- Joins the two front wheels of a toy kart, which turn together with it.
- Datum: the kart's middle, distances outward to each side.
- Bearings: plain plastic holes of 2.15 mm, from 25.8 to 28.7 mm.
- Wheels: plastic hubs from 28.9 mm, with blind bores 1.97 mm across and 6.4 mm deep, pressed on from outside. The middle of each tyre is at 34.6 mm.
- The wheel arch leaves 1.2 mm round the tyre.
- Worst load: 100 N upward on one wheel, after which the axle must be straight again.
- Free-running, no drive torque; indoor use.
- 100,000 a year.

The bores leave a 2.0 mm pin, so what remains to decide is whether such a pin can take the load. 100 N at 5.9 mm outside the bearing makes 590 N·mm. A 2 mm round section has a modulus of 0.785 mm³, so the stress is 750 MPa. Mild wire would stay bent. I take bolt steel and harden it to about 38 HRC, where it yields near 1,000 MPa.

At 100 N the tyre's middle moves up by about half a millimetre and its outer edge by about 0.9 mm, so it just clears its arch.

The length is 70.6 mm, which fills both bores to the bottom. The wheels then come to rest at the right distance, with 0.2 mm of play at each bearing. The wire is cut and its ends pointed on the same machine. The 0.2 mm points let it enter the hubs without shaving them. There are no shoulders or grooves, as the hubs keep it in place.

CAD program (build123d, mm):

```python
"""Front axle, drawn along z from one end at z = 0; the kart's middle lies at z = 35.3."""

from functools import cache
from build123d import *

FRONT_HUB_X = 28.9
AXLE_D = 2.0
AXLE_POINT = 0.2
RIM_BORE_L = 6.4


def axle(length):
    with BuildPart() as wire:
        Cylinder(AXLE_D / 2, length, align=(Align.CENTER, Align.CENTER, Align.MIN))
        chamfer(wire.edges().filter_by(GeomType.CIRCLE), AXLE_POINT)
    return wire.part


FRONT_AXLE_L = 2 * (FRONT_HUB_X + RIM_BORE_L)


@cache
def make_front_axle():
    return axle(FRONT_AXLE_L)


result = make_front_axle()
```
